The far end of a finger actuator pushes on a rigid cap, and this piece must pass that push into the 1 mm webbing strip and the cloth beneath it. From the top of the cloth, the cap rests at 3 mm; it is 7 mm long and 13.6 mm wide, with side grooves 0.7 mm deep from 4.3 mm up. The tube's head inside it reaches down to 4.9 mm, and the cap is open below. Behind the cap the first fold begins, 17 mm in diameter about an axis at 10 mm. The push is 15 N forward at that axis, with 10 N back under vacuum. The fingertip lies below the cloth, and nothing stands ahead. 100,000 a year, worn on a moving hand.

The push acts 9.5 mm above the middle of the strip, so it tries to tip the foot onto its nose with 15 × 9.5 = 143 N mm. A short seat sewn only under the cap would lift at the back.

Two low heels therefore reach behind the seat, each with a stitch 6 mm behind the cap's middle. In front a toe ends 6.5 mm ahead of it. Over that 12.5 mm the tipping asks about 6 N of each heel stitch, even before the four stitches in the seat help. The heels end 2.7 mm above the cloth and lie out to the sides, where the round fold leaves room.

The toe is also a solid wall, 2.9 mm thick, that backs the cap. Two catches and adhesive hold the cap down, and a rib closes it under the tube's head. TPU of 95 Shore A, injection moulded, lets the cheeks spread for the snap and is kind to the fingertip.

The part in CadQuery (millimetres):

```python
"""Tip foot."""

import cadquery as cq

AIR_Z = 10  # axis above the cloth
HEAD_D = 10.2
CLIP_L = 7
CLIP_W = 13.6
CLIP_PLAY = 0.1
FOOT_W, FOOT_FLOOR, FOOT_TOP, FOOT_END, FOOT_PLAY = 16.8, 3, 5.8, 1.2, 0.1
FOOT_RETURN_Y, FOOT_RETURN_TOP = 6, 4
REST = (2, 6)  # the rib of a foot that shuts the tube into its clip
TOE, HEEL, HEEL_Y, HEEL_TOP, HEEL_STITCH = 3, 4, 4.6, 2.7, (-6, 13)  # of the tip foot
CATCH_Z, CATCH, CATCH_END = 4.3, 0.6, 0.5
STITCH_D, STITCH_END, STITCH_W, THREAD_GROOVE = 1.3, 1.6, 7, (1.6, 0.5)
STRIP_T = 1


def rounded_block(origin, length, width, radius, height):
    """A block with rounded corners and 1 degree of draft, its base centred on the origin."""
    outline = cq.Sketch().rect(length, width).vertices().fillet(radius)
    return cq.Workplane("XY", origin=origin).placeSketch(outline).extrude(height, taper=1)


def make_tip_foot():
    """A cradle that is box-stitched through the strip and the cloth. Its cap snaps under two catches, and is bonded to floor and cheeks."""
    rear, sole, cheek = -CLIP_L / 2, STRIP_T, CLIP_W / 2 + FOOT_PLAY
    stitches = (CLIP_L - 2 * STITCH_END, STITCH_W)
    upright = (True, True, False)

    foot = (
        rounded_block(((TOE - FOOT_END) / 2, 0, sole), CLIP_L + FOOT_END + TOE, FOOT_W, 1, FOOT_TOP - sole)
        .faces(">Z")
        .edges()
        .chamfer(0.4)
    )
    seat = cq.Workplane("XY", origin=(0, 0, FOOT_FLOOR)).box(
        CLIP_L + 2 * FOOT_PLAY, 2 * cheek, FOOT_TOP, centered=upright
    )
    foot = foot.cut(seat)

    # room for the first fold of a bellows
    end_x = rear - FOOT_PLAY - FOOT_END
    gap = cq.Workplane("XY", origin=(end_x, 0, 0)).box(2 * FOOT_END, 2 * FOOT_RETURN_Y, 2 * FOOT_TOP)
    gap_top = cq.Workplane("XY", origin=(end_x, 0, FOOT_RETURN_TOP)).box(
        2 * FOOT_END, 2 * cheek, FOOT_TOP, centered=upright
    )
    foot = foot.cut(gap).cut(gap_top)

    barb_y = CLIP_W / 2 - CATCH
    barb = (
        cq.Workplane("YZ")
        .polyline(
            [
                (barb_y, CATCH_Z + FOOT_PLAY),
                (cheek, CATCH_Z + FOOT_PLAY),
                (cheek, FOOT_TOP),
                (barb_y, CATCH_Z + 0.5),
            ]
        )
        .close()
        .extrude(CLIP_L / 2 - CATCH_END, both=True)
    )
    foot = foot.union(barb).union(barb.mirror("XZ"))

    # the thread lies sunk under the clip
    grooves = (
        cq.Workplane("XY", origin=(0, 0, FOOT_FLOOR))
        .pushPoints([(-stitches[0] / 2, 0), (stitches[0] / 2, 0)])
        .slot2D(STITCH_W + THREAD_GROOVE[0], THREAD_GROOVE[0], 90)
        .extrude(-THREAD_GROOVE[1])
    )
    holes = cq.Workplane("XY").rarray(*stitches, 2, 2).circle(STITCH_D / 2).extrude(FOOT_TOP)
    foot = foot.cut(grooves).cut(holes)

    rest_h = AIR_Z - HEAD_D / 2 - CLIP_PLAY / 2 - FOOT_FLOOR
    foot = foot.union(rounded_block((0, 0, FOOT_FLOOR), *REST, 0.5, rest_h))

    # the toe backs the cap against the thrust of the tube, and two sewn heels keep it from tipping
    heel_w = FOOT_W / 2 - HEEL_Y
    heel = rounded_block(
        (rear - HEEL / 2, (FOOT_W - heel_w) / 2, sole),
        HEEL + 2 * FOOT_PLAY,
        heel_w - 2 * FOOT_PLAY,
        0.5,
        HEEL_TOP - sole,
    )
    heel_holes = (
        cq.Workplane("XY")
        .pushPoints([(HEEL_STITCH[0], -HEEL_STITCH[1] / 2), (HEEL_STITCH[0], HEEL_STITCH[1] / 2)])
        .circle(STITCH_D / 2)
        .extrude(FOOT_TOP)
    )
    return foot.union(heel).union(heel.mirror("XZ")).cut(heel_holes)


result = make_tip_foot()
```
